This body is the swinging hand of a robot wrist. It joins the bend drive to the tool's drive, and a mitre gear pair meets inside it. Datum: the crossing of the two axes; x toward the tool, y left, in mm.

- Right: a reducer's output ring, 48 across, face at y = −24, spigot 20. It has seven M4 threads on a 34 circle; the eighth place, toward the tool, is empty. The reducer's fixed case, 63 across, stands round the ring from y = −26.
- Left: a fixed journal in a 6807 bearing (47 x 7) from y = 19.5, with a 47 x 4 lip seal outside it from y = 27.
- Front: the tool's drive unit, 62 across, flange at x = 54, spigot 40, eight M3 screws on a 54 circle.
- The gears are 32 across and need grease.
- Underneath, a pin of the gauge that sets the joints' zero enters a 4 mm hole at x = 44.
- The fork leaves 33 each side of centre, and 31.8 round the tool axis.
- Torque 31 N m, peak 70.
- 800 a year.

Two bores cross at right angles in a small lump, with little room outside. I sand-cast the lump solid in A356, because a core for so small a space would save little metal, and bore it from three sides.

The outside is at most 63 across, just inside the 31.8 radius that the fork allows. From the left a 43 mm bore forms the gear room, with a 47 mm seat at its mouth for bearing and seal together. It stops at y = −18.5 and leaves a 5.5 mm floor, through which seven screws reach the reducer. At the peak 70 N m each takes 70 / (7 × 0.017) = 590 N, which an M4 of class 12.9 holds by friction.

From the front a 34 mm bore lets the second gear in, with a 40 mm seat for the drive unit. The wall round it is wide enough for the M3 threads. An M6 thread on top takes a grease nipple, and one below is the drain.

The model, in build123d:

```python
"""Bend body."""

import math
from collections import namedtuple
from functools import cache
from build123d import *

UP = Plane.XY
DOWN = Plane((0, 0, 0), (1, 0, 0), (0, 0, -1))
LEFT = Plane((0, 0, 0), (1, 0, 0), (0, 1, 0))
RIGHT = Plane((0, 0, 0), (1, 0, 0), (0, -1, 0))
FRONT = Plane((0, 0, 0), (0, 1, 0), (1, 0, 0))
STOCK = 3
PLAY = 0.04
K5 = 0.006
SNUG = 0.012
LEAD_IN = 0.5
PITCH = {3: 0.5, 4: 0.7, 5: 0.8, 6: 1, 8: 1.25, 10: 1.5, 12: 1.75}
CLEAR = {3: 3.4, 4: 4.5, 5: 5.5, 6: 6.6, 8: 9, 10: 11, 12: 13.5}
CENTRE = [(0, 0)]
Round = namedtuple("Round", "start outside inside edge", defaults=((), LEAD_IN))
Cut = namedtuple("Cut", "name kind d top bottom at core pitch", defaults=(CENTRE, 0, None))


def polar(radius, angle, centre=(0, 0)):
    return centre[0] + radius * math.cos(math.radians(angle)), centre[1] + radius * math.sin(math.radians(angle))


def ring(pcd, count, first=0, centre=(0, 0)):
    return [polar(pcd / 2, first + 360 * k / count, centre) for k in range(count)]


def outward(a, b):
    """The angle of the normal to the straight that a hull has between two of its circles."""
    return math.degrees(math.atan2(b[1] - a[1], b[0] - a[0]) - math.acos((a[2] - b[2]) / math.dist(a[:2], b[:2])))


def facing(name, z, low, high, stock=STOCK):
    return Cut(name, "face", 0, z + stock, z, [low, high])


def gauge_hole(face, at):
    """Under the forearm and wrist: a two-pin gauge enters the holes on both sides of a joint only at its zero"""
    return DOWN, [Cut("zero gauge hole", "ream", 4, face + 1, face - 6, [at])]


Reducer = namedtuple("Reducer", "case output input case_screws output_screws")
BEND_REDUCER = Reducer(Round(26, [(63 - PLAY, 42), (79, 58), (40, 67)], [(48.1, 28.9), (54.1, 35.1), (48.1, 49), (44.1, 57.5), (16, 61), (19, 67)]),
                       Round(21, [(20 - PLAY, 24), (48, 29), (54, 35), (48, 37), (44, 57)], [(0, 30), (19, 36), (43, 57)]),
                       Round(30.5, [(8, 36.5), (10, 50), (42.9, 56), (10, 60.9), (8, 67.1), (11, 67.6), (8 - PLAY / 2, 75.7)], edge=0.2), ring(71, 8, 22.5), ring(34, 8)[1:])
TWIST_REDUCER = Reducer(Round(26, [(28, 48), (40 - PLAY, 54), (62, 78)], [(12.1, 62), (46.1, 67.9), (48.1, 74.1), (46.1, 78)]),
                        Round(62.1, [(46, 68), (48, 74), (46, 84), (12 - PLAY, 87)], [(12.1, 72), (0, 87)]),
                        Round(12, [(8 + K5, 24), (12, 71)]), ring(54, 8, 22.5), ring(22, 6))
HAND_BEARING_Z = 19.5
BODY_R, BODY_NOSE = 31, 54
BODY_GREASE = [plane.offset(BODY_R + 0.5) for plane in (UP, DOWN)]
BODY_CUTS = [
    (LEFT, [facing("bearing side", BODY_R, (-34, -34), (60, 34)), Cut("gear room", "bore", 43, BODY_R, -18.5), Cut("bearing and seal seat", "seat", 47 - SNUG, BODY_R, HAND_BEARING_Z, core=43),
            Cut("reducer pilot", "seat", 20, -18.5, -25), Cut("screw holes", "drill", CLEAR[4], -18.5, -25, BEND_REDUCER.output_screws)]),
    (RIGHT, [Cut("reducer face", "bore", 66, BODY_R + 1, 24)]),
    (FRONT, [facing("nose", BODY_NOSE, (-34, -34), (34, 34), STOCK + 1), Cut("gear way", "bore", 34, BODY_NOSE, 8), Cut("reducer pilot", "seat", 40, BODY_NOSE, 46, core=34),
             Cut("reducer threads", "tap", 3, BODY_NOSE, BODY_NOSE - 8, TWIST_REDUCER.case_screws)])]
BODY_THREADS = [*[(plane, [Cut("grease thread", "tap", 6, 0, -13)]) for plane in BODY_GREASE], gauge_hole(BODY_R, (44, 0))]


def hull(plane, circles):
    """A sketch: the taut outline round circles (x, y, radius), listed anticlockwise. A negative radius presses in from outside."""
    with BuildSketch(plane) as sketch:
        if len(circles) == 1:
            with Locations(circles[0][:2]):
                Circle(circles[0][2])
        else:
            pairs = list(zip(circles, circles[1:] + circles[:1]))
            normals = [outward(a, b) for a, b in pairs]
            with BuildLine():
                for k, (a, b) in enumerate(pairs):
                    come, turn = normals[k - 1], (normals[k] - normals[k - 1]) % math.copysign(360, a[2])
                    ThreePointArc(*(polar(a[2], come + turn * part, a) for part in (0, 0.5, 1)))
                    Line(polar(a[2], normals[k], a), polar(b[2], normals[k], b))
            make_face()
    return sketch.sketch


def outline(plane, points, radius=0):
    """A sketch: a polygon with rounded corners."""
    with BuildSketch(plane) as sketch:
        Polygon(*points, align=None)
        if radius:
            fillet(sketch.vertices(), radius)
    return sketch.sketch


def pad(plane, circles, z0, z1, draft=0, edge=0, mode=Mode.ADD):
    """Extrudes a hull from z0 to z1, narrowing by the draft, with its far edge rounded."""
    with BuildPart() as part:
        extrude(hull(plane.offset(z0), circles), z1 - z0)
        if draft:
            sides = [face for face in part.faces() if abs(face.normal_at().dot(plane.z_dir)) < 0.5]
            add(part.solid().draft(sides, plane.offset(z0), math.copysign(draft, z1 - z0)), mode=Mode.REPLACE)
        if edge:
            fillet([e for e in part.edges() if abs(plane.to_local_coords(e @ 0.5).Z - z1) < 0.01], edge)
    add(part.part, mode=mode)


def block(plane, low, high, mode=Mode.ADD):
    with Locations(plane.location * Pos(*low)):
        Box(*(b - a for a, b in zip(low, high)), align=Align.MIN, mode=mode)


def spun(plane, points, mode=Mode.ADD):
    """Revolves (radius, z) or (radius, z, corner radius) points about the plane's normal."""
    with BuildSketch(Plane(plane.origin, plane.x_dir, -plane.y_dir)) as section:
        Polygon(*[p[:2] for p in points], align=None)
        for r, z, radius in (p for p in points if len(p) == 3):
            fillet(section.vertices().sort_by_distance((r, z, 0))[0], radius)
    revolve(section.sketch, Axis(plane.origin, plane.z_dir), mode=mode)


def spun_across(plane, points, pull):
    """A round body whose axis lies in the mould's parting: from there both ends fall away by 1.2 degrees."""
    reach, low, high = max(p[0] for p in points) + 1, min(p[1] for p in points), max(p[1] for p in points)
    fall = reach * math.tan(math.radians(1.2))
    ends = [(0, low), (reach, low + fall), (reach, high - fall), (0, high), (-reach, high - fall), (-reach, low + fall)]
    with BuildPart() as part:
        spun(plane, points)
        extrude(outline(Plane(plane.origin, pull.z_dir, pull.z_dir.cross(plane.z_dir)), ends), reach, both=True, mode=Mode.INTERSECT)
    add(part.part)


def machine(setups):
    """Takes the machined features off, side by side."""
    for plane, cuts in setups:
        for cut in cuts:
            r = cut.d / 2
            if cut.kind == "face":
                block(plane, (*cut.at[0], cut.bottom), (*cut.at[1], cut.top + 1), Mode.SUBTRACT)
                continue
            if cut.kind in ("land", "side"):
                pad(plane, cut.at, cut.bottom, cut.top, mode=Mode.SUBTRACT)
                continue
            points = [(0, cut.top), (r, cut.top), (r, cut.bottom), (0, cut.bottom)]
            if cut.kind in ("seat", "mouth"):
                points[1:2] = [(r + LEAD_IN, cut.top), (r, cut.top - LEAD_IN)]
            if cut.kind == "tap":
                pitch = cut.pitch or PITCH[cut.d]
                core, floor = r - pitch / 2, cut.bottom - 2 * pitch
                points[3:] = [(core, cut.bottom), (core, floor), (0, floor - 0.36 * core)]
            if cut.kind == "spigot":
                points = [(r, cut.top), (cut.core / 2, cut.top), (cut.core / 2, cut.bottom), (r, cut.bottom)]
            with BuildPart(mode=Mode.PRIVATE) as tool:
                spun(UP, points)
            add([tool.part.moved(plane.location * Pos(x, y)) for x, y in cut.at], mode=Mode.SUBTRACT)


@cache
def body_casting():
    with BuildPart() as part:
        spun(LEFT, [(0, -27), (BODY_R - 0.2, -27), (BODY_R + 0.5, 0), (BODY_R - 0.4, BODY_R + STOCK), (0, BODY_R + STOCK)])
        spun_across(FRONT, [(0, 0), (BODY_R - 4, 0), (BODY_R - 0.3, 40), (BODY_R - 0.3, BODY_NOSE + STOCK), (0, BODY_NOSE + STOCK)], LEFT)
    return part.part


casting = body_casting()
setups = BODY_CUTS + BODY_THREADS
room = None

with BuildPart() as part:
    add(casting)
    if room:
        add(room, mode=Mode.SUBTRACT)
    machine(setups)

result = part.part
```
